- This pin ends the turning travel of a robot's column: a dog on the column runs against it.
- It stands upright in a swinging steel lever, in a bore of 26 H7 that is 24.8 mm deep.
- The dog is 26 mm wide and 43 mm high. Its lower edge passes 29 mm above the lever's top face. At least 15 mm of the pin must stand in its way.
- At the drive's peak torque the dog presses with 21 kN, and the pin must stay straight.
- In a full-speed crash the pin is the sacrificial part. It should take more than 1 kJ and pass on no more than 60 kN, to spare the lever's pivot. Lever and pin are then renewed together.
- A fitter must be able to draw it out of the lever.
- Oil mist and dust; 1,500 a year.

The pin has to be strong enough for the drive and weak enough for a crash, so a ductile mild steel suits it better than a hard one. It is turned from S355 bar and blackened.

At 26 mm diameter, 21 kN on a 29 mm lever gives 609 N m, or 353 MPa at the skin. That is about the steel's yield, 345 to 355 MPa, while the core is still elastic. The whole section folds at 355 × 26³ / 6 = 1,040 N m, which is 36 kN. It then hardens to an estimated 50 kN and takes about 1.5 kJ, to be proved on a sample.

The pin is 74 mm long, so 20 mm of it overlaps the dog. The shank is 26.04 mm, a press fit in the lever. An M8 thread in the top takes a puller while the pin is straight; a folded pin goes out with its lever. A collar of 32 mm stands just below the dog's path.

The part in CadQuery (millimetres):

```python
"""Stop pin. Z = 0 is its foot, flush with the lever's underside; the lever's top face is at 24.8."""

import cadquery as cq

# Puller hole
d, length, pitch = 8, 8, 1.25
spare = 2  # pitches that the tap goes past the screw's tip
tapped = length + spare * pitch
tap_drill = round(d - pitch + 0.01, 1)
drilled = tapped + 2 * pitch

STOP_PIN_D = 26
PIN_R, PIN_LONG = STOP_PIN_D / 2, 74

# Half section (radius, height) of a round body
STOP_PIN = [
    (0, 0), (PIN_R + 0.02 - 1, 0), (PIN_R + 0.02, 1), (PIN_R + 0.02, 46), (PIN_R + 3, 49), (PIN_R + 3, 51),
    (PIN_R, 51), (PIN_R, PIN_LONG - 2), (PIN_R - 2, PIN_LONG), (0, PIN_LONG)]
PULLER_HOLE = [
    (0, 1), (d / 2, 1), (d / 2, -tapped), (tap_drill / 2, -tapped),
    (tap_drill / 2, -drilled), (0, -drilled - 0.3 * tap_drill)]

puller_hole = (
    cq.Workplane("XZ", origin=(0, 0, PIN_LONG))
    .polyline(PULLER_HOLE).close()
    .revolve(360, (0, 0), (0, 1))
)

pin = (
    cq.Workplane("XZ")
    .polyline(STOP_PIN).close()
    .revolve(360, (0, 0), (0, 1))
    .cut(puller_hole)
)

result = pin
```
